An encoder rides on the end of a motor shaft on its own bearings, and this piece stops its body from turning. It joins two M3 threaded posts, opposite each other at 32.5 mm radius from the shaft axis, to two M2 threads in the encoder at 21 mm radius, on the line at right angles to the posts; the two sets of faces lie almost in one plane. The shaft may run out by 0.05 mm at 5000 rpm and move 0.15 mm endways as it warms, and the encoder must follow without loading its small bearings by more than about 5 N. Bearing drag of up to 10 mN m may turn the body by no more than 5 seconds of arc. The fitter needs about 3° of adjustment either way. Keep a 15 mm circle free in the middle and stay within 77 mm across. Yearly need: 6,000.

Soft sideways and stiff in turning is what an Oldham coupling does, and here it can be one flat stamping of hard 301 strip, 0.3 mm thick, with no play to wear.

A square middle plate hangs on eight links, each 1 mm wide and 15.2 mm long. Two pairs lead to the tabs on the posts, two pairs to the ears on the encoder. Sideways, four links bend: 4 × 190,000 × 0.3 × 1³ / 15.2³ = 65 N/mm, so 0.05 mm costs 3 N. The bending stress is about 120 MPa, which hard strip stands endlessly. Endways the thin sheet simply flexes.

In turning the links are pulled and pushed along their length. I estimate 1700 N m/rad, which makes 10 mN m about 1 second of arc.

The slots for the M3 screws run 4 mm round the axis, which gives 3.5° each way. A 16 mm hole clears the spindle.

The part in CadQuery (millimetres):

```python
"""Encoder tether. A flat Oldham coupling. Its links bend, so the encoder follows the shaft sideways at 65 N/mm; they hardly stretch, so it turns at 1700 N m/rad."""

import math
import cadquery as cq

TETHER_R = 32.5
TETHER_T = 0.3
TETHER_FIX_R = 21
LINK_W = 1
LINK_END = 18
TETHER_PLATE = 17
TETHER_BORE = 16
TETHER_EAR = 2.8
TETHER_SLOT = (3.4, 4)  # wide, and the travel by which the fitter turns the encoder about the shaft


def polar(r, angle):
    return r * math.cos(math.radians(angle)), r * math.sin(math.radians(angle))


def mirrored(half):
    """The corners of an outline that is symmetric about y, from those of its right half."""
    return half + [(-x, *rest) for x, *rest in reversed(half) if x]


def outline(corners):
    """A closed wire from corners (x, y, radius)."""
    points = [cq.Vector(x, y) for x, y, _ in corners]
    runs = []
    for k, ((_, _, radius), here) in enumerate(zip(corners, points)):
        back = (points[k - 1] - here).normalized()
        on = (points[(k + 1) % len(points)] - here).normalized()
        half = back.getAngle(on) / 2
        reach = radius / math.tan(half)
        crown = here + (back + on).normalized() * (radius * (1 / math.sin(half) - 1))
        runs.append((here + back * reach, crown, here + on * reach))
    last = runs[-1][2]
    wire = cq.Workplane("XY").moveTo(last.x, last.y)
    for start, crown, end in runs:
        wire = wire.lineTo(start.x, start.y).threePointArc((crown.x, crown.y), (end.x, end.y))
    return wire.close()


def spun(point, angle):
    c, s = polar(1, angle)
    return point[0] * c - point[1] * s, point[0] * s + point[1] * c, *point[2:]


def tether_corners():
    """The outline, with two tabs for the housing and two ears for the encoder; and the four windows that free its eight links."""
    link, ear, tab = TETHER_FIX_R + LINK_W / 2, TETHER_FIX_R + TETHER_EAR, TETHER_R + 4.5
    quarter = [(tab, 6.5, 2), (TETHER_R - 4.5, 6.5, 2), (link + 1.5, TETHER_EAR, 1), (link, TETHER_EAR, 0.6), (link, link, 1), (TETHER_EAR, link, 0.6), (TETHER_EAR, ear, 1.5)]
    edge, tongue = link - LINK_W, TETHER_FIX_R - TETHER_EAR
    window = mirrored([(LINK_END - edge + TETHER_PLATE, TETHER_PLATE, 1), (LINK_END, edge, 0.6), (TETHER_EAR, edge, 0.6), (TETHER_EAR, tongue, 1.5)])
    return mirrored([(x, -y, r) for x, y, r in reversed(quarter)] + quarter), [[spun(p, angle) for p in window] for angle in range(0, 360, 90)]


outside, windows = tether_corners()
part = (
    outline(outside)
    .pushPoints([(0, 0)])
    .circle(TETHER_BORE / 2)
    .pushPoints([(TETHER_R, 0), (-TETHER_R, 0)])
    .slot2D(TETHER_SLOT[1] + TETHER_SLOT[0], TETHER_SLOT[0], 90)
    .pushPoints([(0, TETHER_FIX_R), (0, -TETHER_FIX_R)])
    .circle(1.1)
    .extrude(TETHER_T)
)
for window in windows:
    part = part.cut(outline(window).extrude(TETHER_T))

result = part
```
